A radio sits in a milled metal box on the elbow of a walking space arm, and this lid closes the box over its antennas, which lie 21 mm below the rim and must see out. Six lids a year are needed.

Take the round end's centre as datum. The rim is a half circle of 53 mm radius toward +x, then runs straight at y = ±53 to an end at x = −70, with corners of 10 mm radius; a panel on that end stands 4 mm further out and needn't be covered. M3 threads stand in it at (47.5, 0), (8, ±47) and (−66, ±28). Four 9 mm wide wells open outward at ±27° and ±63°, their round inner ends centred on 48.5 mm radius; there they hold four of the box's own screws, which a driver must reach with the lid on. The only load is a hand's touch.

Metal would shield the antennas, so the lid is plastic: 2 mm ABS, about 24 g. It is flat, so a router cuts it complete from sheet, with no mould to pay for at six a year. A laser would melt the edges of ABS and give off toxic fumes, hydrogen cyanide among them.

The outline follows the box's rim up to the end panel, 123 mm long and 106 mm wide, so that no edge stands out to catch. Four notches, 9 mm wide with round ends, continue the box's wells through the lid. A driver reaches the screws below without the lid coming off.

Five 3.4 mm holes pass the M3 screws. They lie round the whole rim, one at the round end, two at the sides and two at the square end, because a thin plastic sheet held only at its ends could lift between them.

The part in OpenSCAD (millimetres):

```openscad
// Radio lid. Plastic, so that the antennas see out.

$fn = 96;

eps = 0.01;

BARREL_R = 53;
CLEAR_M3 = 3.4;      // clearance hole
CAP_SCREW_R = 48.5;
CAP_ANGLES = [for (quarter = [0:90:270], a = [27, 63]) quarter + a];
NOTCH_W = 9;
BOX_REACH = 70;
BOX_CORNER = 10;
LID_T = 2;
BOX_LID_SPOTS = [[47.5, 0], [8, 47], [8, -47], [-66, 28], [-66, -28]];      // M3

module notches(angles) {
    for (angle = angles)
        rotate(angle)
            hull()
                for (x = [0, 10])
                    translate([CAP_SCREW_R + x, 0])
                        circle(d = NOTCH_W);
}

BOX_NOTCHES = [for (a = CAP_ANGLES) if (cos(a) > 0) a];

module box_outline() {
    hull() {
        for (side = [-1, 1])
            translate([-BOX_REACH + BOX_CORNER, side * (BARREL_R - BOX_CORNER)])
                circle(BOX_CORNER);
        circle(BARREL_R, $fn = 360);
    }
}

module lid() {
    difference() {
        linear_extrude(LID_T)
            box_outline();
        translate([0, 0, -eps])
            linear_extrude(LID_T + 2 * eps) {
                notches(BOX_NOTCHES);
                for (spot = BOX_LID_SPOTS)
                    translate(spot)
                        circle(d = CLEAR_M3);
            }
    }
}

lid();
```
